- The moving carriage of a screw-driven axis. Datum: underside of the axis base z = 0, carriage middle x = y = 0, screw along x.
- Four guide blocks: tops at z 40, centres (±45, ±38), four M4 threads each on 26 x 26.
- Ball nut housing: top at z 56 with its shim, 40 wide, M5 threads at x 24 and 39, y ±15. The nut's flange is 48 wide and, with its screws, fills x −10 to 5.
- Base walls: y ±57 to ±60, up to z 51. A fixed cover of the same width runs overhead, its lips down to z 72, its screw heads up to z 82.2.
- A crossing plate lies above the cover: M6 at (±30, ±69) from its side or (±58, ±69) from below, and two 6 mm dowels at (0, ±69), 6 proud.
- A steel switch flag hangs at z 52: two M3, x ±8, y 72.5.
- Buffers at z 63 stand 576 apart; stroke 430.
- 2,150 N along x, 80 N m tilting. 300 a year.

The carriage has to get out from under a fixed cover, and the only way is the slot between wall and cover lip, z 51 to 72. An 18 mm deck from z 52 to 70 passes through it with 1 and 2 mm to spare. Outside the cover, two wings 14 mm wide rise to z 84, which clears the cover's screw heads by 1.8 mm.

Buffer spacing less stroke gives the length: 576 − 430 = 146 mm.

Below the deck, two pads reach down to the guide blocks. Between them runs a tunnel with its roof at z 56, where the nut housing seats, and a 26 x 54 pocket clears the nut's flange. Pads and tunnel are milled in one set-up, so the nut's seat is true to the guides.

The wings carry both screw patterns, threads at ±30 and counterbored holes at ±58, so one piece serves either side of the crossing plate. Their dowel holes are 6.02 mm, a sliding fit. 6061, anodised, keeps the moving mass low.

The model, in CadQuery:

```python
"""Slider."""

import cadquery as cq

SIDES = (-1, 1)
PITCH = {3: 0.5, 4: 0.7, 5: 0.8, 6: 1, 8: 1.25, 10: 1.5, 16: 2}
CLEAR = {3: 3.4, 4: 4.5, 5: 5.5, 6: 6.6, 8: 9, 10: 11}
SINK = {3: 6.5, 4: 8, 5: 9.5, 6: 11}  # counterbores for ISO 4762 heads
DOWEL_FIT = 0.02  # a dowel's reamed hole is so much under it where it is pressed, and over it where it slips
MODULE_W = 120
RAIL_Y = 38
RAIL_Z = 12
BLOCK_X = 45
BLOCK_TOP = RAIL_Z + 28
BLOCK_HOLES = 26
SLIDER_L, SLIDER, SLIDER_DECK, SLIDER_TOP, WING_W, WING_Y = 146, 152, (52, 70), 84, 14, 69
SLIDER_PADS, SLIDER_TUNNEL_Z, FLANGE_RECESS = (21, 55), 56, (26, 54)
WING_TAPS, WING_BOLTS, WING_SINK, BLOCK_SINK_Z, HOUSING_SINK_Z = 30, 58, 7, 61, 64
HOUSING_SCREWS = [(x, s * 15) for x in (24, 39) for s in SIDES]
SWITCH = (28, 12, 7)
DOG, DOG_HOLES, DOG_GAP = (40, 8, 15), 16, 1.5  # a steel bar that passes in front of the switches
DOG_OFF = SWITCH[2] + DOG_GAP + DOG[1] / 2
AXIS_DOWEL, AXIS_DOWEL_PROUD = (6, 16), 6  # two in each joint between the axes


def grid(a, b, at=(0, 0)):
    """The four corners of a hole pattern a x b."""
    return [(at[0] + sa * a / 2, at[1] + sb * b / 2) for sa in SIDES for sb in SIDES]


def tap(m, depth):
    """A blind thread, drilled three pitches deeper."""
    return m - PITCH[m], m, depth, depth + 3 * PITCH[m]


def pilot(d):
    """The drill that goes before a reamer."""
    return round(d) - 0.2


def ream(d, depth):
    """A blind reamed hole, drilled 1 deeper."""
    return pilot(d), d, depth, depth + 1


BLOCKS = [(sx * BLOCK_X, sy * RAIL_Y) for sy in SIDES for sx in SIDES]
BLOCK_SCREWS = [p for at in BLOCKS for p in grid(BLOCK_HOLES, BLOCK_HOLES, at)]
DOG_Y = MODULE_W / 2 + DOG_OFF


def make_slider():
    """Its wings come out through the side slots and rise past the cover."""
    under, deck = SLIDER_DECK
    inner, outer = SLIDER_PADS
    half = [
        (inner, SLIDER_TUNNEL_Z),
        (inner, BLOCK_TOP),
        (outer, BLOCK_TOP),
        (outer, under),
        (SLIDER / 2, under),
        (SLIDER / 2, SLIDER_TOP),
        (SLIDER / 2 - WING_W, SLIDER_TOP),
        (SLIDER / 2 - WING_W, deck),
    ]
    recess = (
        cq.Workplane("XY", origin=(0, 0, BLOCK_TOP))
        .rect(*FLANGE_RECESS)
        .extrude(SLIDER_TUNNEL_Z - BLOCK_TOP)
        .edges("|Z")
        .fillet(5.5)
    )
    on_deck = cq.Workplane("XY", origin=(0, 0, deck))
    on_top = cq.Workplane("XY", origin=(0, 0, SLIDER_TOP))
    # seen from below, so its y runs the other way
    from_under = cq.Workplane(cq.Plane(origin=(0, 0, under), xDir=(1, 0, 0), normal=(0, 0, -1)))
    return (
        cq.Workplane("YZ")
        .polyline(half + [(-y, z) for y, z in reversed(half)])
        .close()
        .extrude(SLIDER_L / 2, both=True)
        .cut(recess)
        .copyWorkplane(on_deck)
        .pushPoints(BLOCK_SCREWS)
        .cboreHole(CLEAR[4], SINK[4], deck - BLOCK_SINK_Z)
        .copyWorkplane(on_deck)
        .pushPoints(HOUSING_SCREWS)
        .cboreHole(CLEAR[5], SINK[5], deck - HOUSING_SINK_Z)
        .copyWorkplane(on_top)
        .pushPoints(grid(2 * WING_TAPS, 2 * WING_Y))
        .cboreHole(*tap(6, 13))
        .copyWorkplane(from_under)
        .pushPoints(grid(2 * WING_BOLTS, 2 * WING_Y))
        .cboreHole(CLEAR[6], SINK[6], WING_SINK)
        .copyWorkplane(on_top)
        .pushPoints([(0, s * WING_Y) for s in SIDES])
        .cboreHole(*ream(AXIS_DOWEL[0] + DOWEL_FIT, AXIS_DOWEL_PROUD + 1))
        .copyWorkplane(from_under)
        .pushPoints([(s * DOG_HOLES / 2, -DOG_Y) for s in SIDES])
        .cboreHole(*tap(3, 6))
    )


result = make_slider()
```
